- A technician pulls a rack computer forward by two of these; each sees 150 N forward.
- Datum: x outward from the body's side face, y forward from its front face, z from half height.
- The body's edge between those two faces is a bend with a 2 mm outside radius.
- Held only by a steel angle bolted to the body's side. Its leg's inner face is at x = 3.4, from y = -27 to 0, and its flange then turns outward, front face at y = 0, with a 4 mm outside radius.
- Three conical cups in that leg reach inward to the body at y = -15, z = -51, 0 and 51: 15.8 across at x = 3.4, 9 across at x = 0. The screws inside clamp metal only.
- Rack screws at x = 16.25 need a screwdriver: stay inside x = 8. Air slots begin at x = -42.
- Reach at most y = 58; height at most 177.8.
- Room for four gloved fingers.
- Indoors; 6,000 a year, left and right together.

A closed loop with a flat tongue behind it suits this mounting, and 6,000 a year justifies an injection mould. The material is ABS. The shape is symmetrical about half height, so one cavity makes both hands.

The tongue is 3.4 mm thick and fills the gap between body and angle. Its three conical holes fit round the cups with 0.1 mm of play, so the cups carry the pull. Shallow pockets thin the tongue between them.

The loop stands 48 mm forward. The grip opening is 30 mm deep, and 140 mm long at the panel, narrowing to 121. The front bar is 14 mm thick and hollow, with 2.8 mm walls. At 150 N it sees about 150 x 140 / 4 / 400 = 13 MPa, well under the strength of ABS.

The pockets open outward, with 1.6 mm ribs across them and 1° of draft. Radii of 1.5 mm in the pockets and at the tongue's root keep stress from gathering there.

CAD program (CadQuery, mm):

```python
"""Handle."""

import cadquery as cq

H = 177
MID = H / 2
EAR_T, EAR_LEG, EAR_CORNER = 2, 27, 2
EAR_SCREW_Y, EAR_SCREW_Z = -15, (-51, 0, 51)
TONGUE, TONGUE_ROOT = 3.4, 0.3  # the handle's plate between ear and side; how far before the panel it ends
EAR_CUP = (9, 9, TONGUE)  # sunk through the tongue, so that each screw clamps steel on steel
CUP_PLAY, CUP_LAND = 0.1, 0.6  # of the tongue's conical holes
HANDLE_IN, HANDLE_GAP, HANDLE_WALL, DRAFT = 9.3, 0.2, 2.8, 1
HANDLE_LINE = [(HANDLE_GAP, MID), (26, MID - 2), (48, 67.5)]
GRIP_LINE = [(4, 70), (23, 70), (34, 60.5)]
GRIP_R, GRIP_STEP, HANDLE_RIB, HANDLE_RIB_Z = 4, (4, 0.6), 1.6, (-60, -30, 0, 30, 60)
HANDLE_FILLET = 1.5  # half a wall: in the pockets, and at the tongue's root, where it clears the bends of panel and ear
TONGUE_POCKET, TONGUE_POCKET_Z = (11, 17, 1.2), (-76, -35, -16, 16, 35, 76)


def handle_outline(x, half, radius=0):
    """A symmetrical outline across x, rounded except at the handle's back."""
    points = [cq.Vector(x, y, -z) for y, z in half] + [cq.Vector(x, y, z) for y, z in half[::-1]]
    wire = cq.Wire.makePolygon(points, close=True)
    if radius:
        wire = wire.fillet2D(radius, [v for v in wire.Vertices() if v.Y > HANDLE_GAP + 1])
    return cq.Workplane("YZ", origin=(x, 0, 0)).add(wire).toPending()


depth, cup = TONGUE + HANDLE_IN, EAR_CUP[0] / 2 + CUP_PLAY

# pockets, cored from the outer side
front = TONGUE + EAR_T
pocket_depth = HANDLE_WALL + GRIP_STEP[1] - depth - EAR_T
end_pockets = (
    handle_outline(front, HANDLE_LINE)
    .offset2D(-HANDLE_WALL)
    .extrude(pocket_depth, taper=DRAFT)
    .cut(
        handle_outline(front, GRIP_LINE, GRIP_R)
        .offset2D(HANDLE_WALL)
        .extrude(pocket_depth, taper=-DRAFT)
    )
    .cut(
        cq.Workplane("YZ", origin=(front, 0, 0))
        .rect(H, HANDLE_RIB_Z[-1] - HANDLE_RIB_Z[0] + HANDLE_RIB)
        .extrude(pocket_depth, taper=-DRAFT)
    )
    .edges("not >X")
    .fillet(HANDLE_FILLET)
)
pocket_in, pocket_out = GRIP_LINE[-1][0] + HANDLE_WALL, HANDLE_LINE[-1][0] - HANDLE_WALL
rib_pitch = HANDLE_RIB_Z[1] - HANDLE_RIB_Z[0]
side_pockets = (
    cq.Workplane("YZ", origin=(front, 0, 0))
    .pushPoints([((pocket_in + pocket_out) / 2, z + rib_pitch / 2) for z in HANDLE_RIB_Z[:-1]])
    .rect(pocket_out - pocket_in, rib_pitch - HANDLE_RIB)
    .extrude(pocket_depth, taper=DRAFT)
    .edges("not >X")
    .fillet(HANDLE_FILLET)
)

# drafted both ways from the parting plane
handle = (
    handle_outline(TONGUE, HANDLE_LINE, 2)
    .extrude(EAR_T, taper=DRAFT)
    .union(handle_outline(TONGUE, HANDLE_LINE, 2).extrude(-depth, taper=DRAFT))
)
for amount in (EAR_T, -depth):
    handle = handle.cut(handle_outline(TONGUE, GRIP_LINE, GRIP_R).extrude(amount, taper=-DRAFT))

# step round the grip
handle = handle.cut(
    handle_outline(-HANDLE_IN, GRIP_LINE, GRIP_R).offset2D(GRIP_STEP[0]).extrude(GRIP_STEP[1])
)
handle = handle.cut(end_pockets).cut(side_pockets)

# the tongue, whose root runs out into the drafted back of the handle
tongue = (
    cq.Workplane("XY")
    .moveTo(0, -EAR_LEG)
    .lineTo(TONGUE, -EAR_LEG)
    .lineTo(TONGUE, TONGUE_ROOT - HANDLE_FILLET)
    .tangentArcPoint((HANDLE_FILLET, HANDLE_FILLET))
    .line(HANDLE_GAP, 0)
    .line(0, HANDLE_GAP)
    .lineTo(-HANDLE_FILLET - HANDLE_GAP, TONGUE_ROOT + HANDLE_GAP)
    .line(0, -HANDLE_GAP)
    .line(HANDLE_GAP, 0)
    .tangentArcPoint((HANDLE_FILLET, -HANDLE_FILLET))
    .close()
    .extrude(MID - HANDLE_GAP, both=True)
    .edges("|X and <Y")
    .fillet(EAR_CORNER)
)
tongue_pockets = (
    cq.Workplane("YZ")
    .pushPoints([(-EAR_LEG, z) for z in TONGUE_POCKET_Z])
    .rect(2 * TONGUE_POCKET[0], TONGUE_POCKET[1])
    .extrude(TONGUE_POCKET[2])
    .edges("|X")
    .fillet(2)
)
handle = handle.union(tongue).cut(tongue_pockets)

# conical holes for the ear's cups
for z in EAR_SCREW_Z:
    handle = handle.cut(
        cq.Workplane(
            obj=cq.Solid.makeCone(
                cup, cup + TONGUE, TONGUE, cq.Vector(0, EAR_SCREW_Y, z), cq.Vector(1, 0, 0)
            )
        )
    )
handle = handle.cut(
    cq.Workplane("YZ")
    .pushPoints([(EAR_SCREW_Y, z) for z in EAR_SCREW_Z])
    .circle(cup + CUP_LAND)
    .extrude(TONGUE)
)

result = handle
```
